Needed: 600,000 a year of a contact that takes 32 A from a plug socket, through a plastic housing, to a board terminal round a right angle. Sizes in mm; z = 0 is the housing's mounting face, positive towards the plug. The blade's mid-plane is y = 3.15.

- Socket: takes a blade 5.2 × 0.8, tip at z = 13.
- Housing slot, entered from the rear: four steps 6.4, 6.7, 7.0 and 7.3 wide and 0.8 thick, each 1.3 long, from z = 3 to −2.2. Over the middle 5.2 it is 1.0 thick. Behind, it widens to 7.85 × 1.25 at the support's end face, z = −15.
- Barriers stand 5.25 either side of the centre line, down to z = −18. Each has a wing across its +y end, which at z = −15 reaches in to 3.4 from the centre line, from y = 4.6 to 5.6.
- Terminal: takes a tail 5.8 × 0.8, mid-plane z = −24.3, tip at y = −16.5.
- Mating pushes the blade rearward with 50 N; unplugging pulls it forward.
- Up to 125 °C; little heat of its own.

Heat decides the metal. The path is about 56 mm long, and in copper 5.8 × 0.8 mm at 125 °C it has 0.29 mΩ and makes 0.30 W at 32 A. One piece avoids a joint. It is cut from 0.8 mm silver-plated strip, then bent at a 1.6 mm inner radius, two thicknesses.

Four pairs of barbs hold it against mating. They are 6.7, 7.0, 7.3 and 7.6 mm wide, each 0.15 mm a side over its own step of the slot, so every pair cuts fresh plastic. Their square backs bear 50 / (8 × 0.15 × 0.8) = 52 MPa; hot push-out must be tested. The contact faces pass the slot untouched.

Shoulders 8.3 mm wide stop on the support at z −15, take the insertion tool and resist unplugging. They stay at least 1 mm clear of the barriers. Both tips are bevelled by 0.18 mm a face over 0.7 mm to lead into socket and terminal.

CAD program (CadQuery, mm):

```python
"""Long power tab. z is the brief's; y = 0 is the blade's mid-plane, which is y = 3.15 in the brief."""

import cadquery as cq

FLOOR_Z = 3
ROW = 3.15
LONG_SUPPORT = 15
TAIL_TIP = -16.5
LONG_TAIL = 24.3
POWER_T, POWER_SHOULDER, POWER_HALF_TAIL = 0.8, 4.15, 2.9
POWER_BLADE = [(1.5, 13), (2.6, 11), (2.6, 9.5), (3.15, 8.7)]  # standard 6.3 / 5.2 x 0.8 tab
POWER_BEND = 1.6
BARBS, BARB_PITCH, BARB_H, BARB_RAMP, BARB_LAND, SHOULDER_L = 4, 1.3, 0.25, 0.5, 0.2, 1.2
BITE, BLADE_PLAY = 0.15, 0.05  # each barb is BITE wider than the one before, and cuts so deep into its own step of the slot
LEAD, LEAD_L, TAIL_TAPER = 0.18, 0.7, 0.3  # coined bevels of both tips


def both_sides(edge):
    """The outline that has this right-hand edge and its mirror image."""
    return [*edge, *[(-x, y) for x, y in reversed(edge)]]


def bent_strip(tip, thickness, radius, drop, reach):
    """The section of the whole strip, bent at this inner radius, with both tips bevelled."""
    t = thickness / 2
    bend = radius + t
    return (
        cq.Workplane("YZ")
        .moveTo(LEAD - t, tip)
        .lineTo(t - LEAD, tip)
        .lineTo(t, tip - LEAD_L)
        .lineTo(t, bend - drop)
        .tangentArcPoint((-bend, -drop - t), relative=False)
        .lineTo(LEAD_L - reach, -drop - t)
        .lineTo(-reach, -drop - t + LEAD)
        .lineTo(-reach, -drop + t - LEAD)
        .lineTo(LEAD_L - reach, -drop + t)
        .lineTo(-bend, -drop + t)
        .tangentArcPoint((-t, bend - drop), relative=False)
        .lineTo(-t, tip - LEAD_L)
        .close()
    )


def slot_steps(blade):
    """Half width and upper z of the slot's steps, one for each barb."""
    return [(blade[-1][0] + BLADE_PLAY + i * BITE, FLOOR_Z - i * BARB_PITCH) for i in range(BARBS)]


def tab_edge(blade, shoulder, tail, support):
    """One edge of a tab, from the blade's tip over the square-backed barbs and the shoulder to the tail's width."""
    edge = list(blade)
    for half, z in slot_steps(blade):
        crest, back = half + BITE, z - BARB_RAMP - BARB_LAND
        edge += [(edge[-1][0], z), (crest, z - BARB_RAMP), (crest, back), (crest - BARB_H, back)]
    end = -support - SHOULDER_L
    return edge + [(edge[-1][0], -support), (shoulder, -support), (shoulder, end), (tail, end)]


LONG_TAB = dict(edge=tab_edge(POWER_BLADE, POWER_SHOULDER, POWER_HALF_TAIL, LONG_SUPPORT),
                thickness=POWER_T, radius=POWER_BEND, drop=LONG_TAIL, reach=ROW - TAIL_TIP)


def tab(edge, thickness, radius, drop, reach):
    half, start = edge[-1]
    # blade, barbs and shoulders
    front = cq.Workplane("XZ").polyline(both_sides(edge)).close().extrude(thickness, both=True)
    # bent tail, tapered towards its end
    tail_edge = [(half, thickness), (half, LEAD_L - reach), (half - TAIL_TAPER, -reach)]
    tail = (
        cq.Workplane("XY", origin=(0, 0, start))
        .polyline(both_sides(tail_edge))
        .close()
        .extrude(-(drop + start + thickness))
    )
    strip = bent_strip(edge[0][1], thickness, radius, drop, reach).extrude(2 * half, both=True)
    return strip.intersect(front.union(tail), clean=True)


result = tab(**LONG_TAB)
```
